This hub joins a drive axle to the two side plates of a 100 mm robot wheel. Positions are along the axle from the wheel's middle, outward positive, in mm.
- Side plates: 2 thick, inner faces at ±23.5, centre holes 22.3, and four M4 screw holes on a 31 circle.
- Axle: 12 across, ending at +19, with an M5 thread in its end and a 4 x 4 x 20 key at the middle, 1.5 proud.
- A spacer ring 17 across bears on the inboard end at -25.5.
- A washer 15 x 2 under an M5 button head clamps the hub on the axle. Nothing of these may stand beyond +25.5.
- The rollers round it reach in to a radius of 28.
- Torque 2.5 N m, peak 5 N m. Wheel load up to 600 N, or 850 N in a hard stop.
- The wheel must come off with hand tools.
- 400 a year.

Torque and load are modest, so aluminium does. At the 5 N m peak the key pushes with 5 / 0.006 = 833 N on 16 x 1.5 mm, or 35 MPa, far below what 6061-T6 bears. It is turned from both ends, and the keyway is broached right through.

The body is 40 mm across, which leaves room round the 31 mm screw circle and stays 8 mm clear of the rollers. Its two faces are 47 mm apart. A 22 mm spigot, 2 mm long, stands on each and centres a plate, so the four M4 screws do not have to.

The outer end has a recess 17 mm across and 6 mm deep. Its floor is at +19.5, half a millimetre beyond the axle's end, so the washer pulls on the hub and not on the axle. Washer and screw head together take 4.75 mm and lie inside the recess.

CAD program (build123d, mm):

```python
"""Hub."""

from functools import cache
from build123d import *

UNDER = (Align.CENTER, Align.CENTER, Align.MAX)
THIN = 2
LEAD_IN = 0.5
PITCH = {2.5: 0.45, 3: 0.5, 4: 0.7, 5: 0.8, 6: 1, 8: 1.25}
TAP_DEPTH = {4: 8, 5: 11, 6: 15}
HUB_D, HUB_HALF, HUB_SPIGOT, HUB_PCD, HUB_RECESS_D, HUB_RECESS = 40, 23.5, 22, 31, 17, 6
AXLE_D = 12
KEY_W = 4
KEYWAY_R = 7.8


def ring(diameter, z=0, count=4, start=45):
    return [Rot(0, 0, start + 360 * k / count) * Pos(diameter / 2, 0, z) for k in range(count)]


def on(frames, *places):
    return [frame * place for frame in frames for place in places]


FLIP = Rot(180, 0, 0)


def tapped(places, d, depth):
    """Blind threads, drilled three pitches deeper."""
    with Locations(*places):
        Cylinder(d / 2, depth, align=UNDER, mode=Mode.SUBTRACT)
        Cylinder((d - PITCH[d]) / 2, depth + 3 * PITCH[d], align=UNDER, mode=Mode.SUBTRACT)


def seat(places, d, depth):
    """A bore with a lead-in."""
    with Locations(*places):
        Cylinder(d / 2, depth, align=UNDER, mode=Mode.SUBTRACT)
        Cone(d / 2, d / 2 + LEAD_IN, LEAD_IN, align=UNDER, mode=Mode.SUBTRACT)


def turned(*outline):
    """Revolves an outline of (diameter, z) about z."""
    with BuildSketch(Plane.XZ) as half:
        Polygon(*[(d / 2, z) for d, z in outline], align=None)
    revolve(half.sketch, Axis.Z)


@cache
def make_hub():
    end, c = HUB_HALF + THIN, LEAD_IN
    half = [(HUB_SPIGOT - 2 * c, end), (HUB_SPIGOT, end - c), (HUB_SPIGOT, HUB_HALF), (HUB_D - 2 * c, HUB_HALF), (HUB_D, HUB_HALF - c)]
    with BuildPart() as hub:
        turned((0, end), *half, *[(d, -z) for d, z in half[::-1]], (0, -end))
        seat([FLIP * Pos(0, 0, end)], AXLE_D, 2 * end)
        seat([Pos(0, 0, end)], HUB_RECESS_D, HUB_RECESS)
        Box(KEYWAY_R, KEY_W, 2 * end, align=(Align.MIN, Align.CENTER, Align.CENTER), mode=Mode.SUBTRACT)
        tapped(on([Pos(), FLIP], *ring(HUB_PCD, HUB_HALF)), 4, TAP_DEPTH[4])
    return hub.part


result = make_hub()
```
